In a vented case without a fan, a processor 17 mm square gives off up to 2.5 W, and this part must pass that to still air while rising no more than 40 K above it. It sits on thermal tape over the chip; two sprung pins of 3 mm, at -22/-12 and 22/12 mm from the chip's centre, snap into the board from above to locate it and press it down, with heads 6 mm across. There are 33 mm of headroom above the tape, and 4,000 are needed a year.

Aluminium 6063 extrudes well and conducts well, so the sink is one comb section sawn to 35 mm, drilled, tumbled and anodised black.

Seven fins of 1.4 mm stand 15.5 mm above a 2.5 mm base, with 4.2 mm gaps that let still air move. The exposed surface is about 9,900 mm². At 8 W/m²K, 2.5 W raises it by 2.5 / (0.0099 × 8) = 32 K, inside the 40 K allowed. The total height of 18 mm leaves 15 mm of the headroom for air to leave the fins.

The base is 53 mm wide, 9 mm more than the fins on each side. The 3.2 mm pin holes lie in these wings, and the pin heads clear the outer fins by 1.5 mm. Section corners are rounded to 0.5 mm.

The part in FreeCAD (millimetres):

```python
"""Heat sink."""

import FreeCAD as App
import Part
from FreeCAD import Vector

SINK, SINK_BASE, FIN, FINS = (35, 35, 18), (53, 2.5), 1.4, 7
SINK_PINS = [(-22, -12), (22, 12)]
PIN_HOLE = 3.2

base = Part.makeBox(
    SINK_BASE[0], SINK[1], SINK_BASE[1], Vector(-SINK_BASE[0] / 2, -SINK[1] / 2, 0)
)
pitch = (SINK[0] - FIN) / (FINS - 1)
fins = [
    Part.makeBox(FIN, SINK[1], SINK[2], Vector(-SINK[0] / 2 + i * pitch, -SINK[1] / 2, 0))
    for i in range(FINS)
]
sink = base.multiFuse(fins).removeSplitter()

# edges along Y
long_edges = [e for e in sink.Edges if abs(e.tangentAt(e.FirstParameter).y) > 0.99]
sink = sink.makeFillet(0.5, long_edges)

for x, y in SINK_PINS:
    sink = sink.cut(Part.makeCylinder(PIN_HOLE / 2, SINK[2] + 2, Vector(x, y, -1)))

result = sink
Part.show(result)
```
